When this toy reverses, its right wheel must stand still so that the toy backs round it; going forward the wheel must roll freely. The part sits inside the wheel on a fixed hexagon, 5.8 mm across flats, that stands out from a shoulder. Measured from that shoulder, the wheel's web is at 2.3 mm, and a ring of 12 saw teeth starts at 0.3 mm. The ring's bore is 21.2 mm, and the teeth stand 0.7 mm inward with one steep face. The worst load comes when a child presses on the toy and drags it backward: 190 mN m on the wheel. Forward speed is 140 rpm. The part can't be reached after assembly. 200,000 are needed a year.

Something has to spring over 12 teeth a turn and still lock hard the other way. Acetal can do both as hub and spring in one moulding, with no separate springs to fit.

Two straight arms, 11 mm long and 0.8 mm thick, lean at 45 degrees to the radius. In reverse the teeth butt on their ends, so the arms are pushed and not bent. 190 mN m at 10.3 mm is 18.5 N; shared by two arms and turned through 45 degrees it is 13 N each. An arm 2.1 mm wide buckles near 38 N.

Going forward, each tip gives way by 0.85 mm: the 0.7 mm tooth and 0.15 mm of preload. Along the leaning arm that is 1.2 mm of bending, a strain of 3 x 0.8 x 1.2/(2 x 11²) = 1.2%, which acetal can repeat.

The 5.9 mm hexagon hole slides onto its key, and the 2.1 mm thickness leaves 0.2 mm of play before the wheel's web.

The part also slides on face about, and then the teeth slip past the arms in reverse and the wheel isn't held. So the face toward the web has a sunk dot, 1.5 mm across and 0.3 mm deep, beside the root of one arm, from which the assembler sees which face goes outward.

The model, in build123d:

```python
"""Hold-back. z runs outward along the wheel's axis; the shoulder is at z = 31.2, and the wheel's web lies beyond the part."""

from functools import cache
from math import atan2, cos, degrees, pi, radians, sin, tan
from build123d import *

SLEEVE_KEY_AF = 5.8
RATCHET_R = 10.6
PAWL_T = 0.8
PAWL_LENGTH = 11
PAWL_LEAN = 45
PAWL_LAND = 0.35
PAWL_PRELOAD = 0.15
PAWL_HUB_D = 9
HOLD_BACK_X = (31.2, 33.3)
MARK_D = 1.5
MARK_DEPTH = 0.3
MARK_AT = (0.3, 6.5)  # beside the root of one arm


def slope(angle):
    return tan(radians(angle))


def polar(radius, angle, centre=(0, 0)):
    return (centre[0] + radius * cos(radians(angle)), centre[1] + radius * sin(radians(angle)))


def bearing(a, b):
    return degrees(atan2(b[1] - a[1], b[0] - a[0]))


def hexagon(flats, turn=0):
    return [polar(flats / 2 / cos(pi / 6), turn + 60 * k) for k in range(6)]


def shrunk(points, by):
    """The polygon with each side moved inward."""
    ring = list(zip(points[-1:] + points[:-1], points, points[1:] + points[:1]))
    way = 1 if sum(b[0] * c[1] - c[0] * b[1] for _, b, c in ring) > 0 else -1
    out = []
    for a, b, c in ring:
        before, turn = bearing(a, b), (bearing(b, c) - bearing(a, b) + 180) % 360 - 180
        out.append(polar(way * by / cos(radians(turn / 2)), before + turn / 2 + 90, b))
    return out


def between(first, second, plane, start, end):
    return Solid.make_loft([plane.offset(start) * first, plane.offset(end) * second], ruled=True)


def prism(points, plane, start, end, draft=0, inset=0):
    """A polygon on the plane, from start to end along its normal, narrowing by the draft."""
    first, second = (Wire.make_polygon(shrunk(points, inset + by)) for by in (0, abs(end - start) * slope(draft)))
    return between(first, second, plane, start, end)


def pawls(start, end):
    """A hub with two straight sprung arms. The wheel's teeth ride over their tips going forward; going back they butt on them, and load them end-on."""
    tip, back = (RATCHET_R + PAWL_PRELOAD, 0.05), 90 + PAWL_LEAN
    heel = (tip[0], tip[1] + PAWL_LAND)
    toe = (tip[0] + PAWL_LAND * slope(PAWL_LEAN) - PAWL_T / cos(radians(PAWL_LEAN)), tip[1])
    root = polar(PAWL_LENGTH, back, heel)
    behind = lambda along, inward: polar(inward, back + 90, polar(along, back, root))
    outline = [toe, tip, heel, behind(1.3, 0), behind(2.8, 2.2), behind(0, 9.5), behind(-2.5, 4.2), behind(0, PAWL_T + 0.5), behind(-0.4, PAWL_T)]
    with BuildPart() as arms:
        with BuildSketch(Plane.XY.offset(start)):
            Circle(PAWL_HUB_D / 2)
            with PolarLocations(0, 2):
                Polygon(*outline, align=None)
        extrude(amount=end - start)
    return arms.part


@cache
def make_hold_back():  # keeps the right wheel from rolling back, so that the robot reverses round it
    with BuildPart() as hub:
        add(pawls(*HOLD_BACK_X))
        add(prism(hexagon(SLEEVE_KEY_AF + 0.1), Plane.XY, *HOLD_BACK_X), mode=Mode.SUBTRACT)
        add(Solid.make_cylinder(MARK_D / 2, 1, Plane((*MARK_AT, HOLD_BACK_X[1] - MARK_DEPTH))), mode=Mode.SUBTRACT)  # this face goes outward
    return hub.part


result = make_hold_back()
```
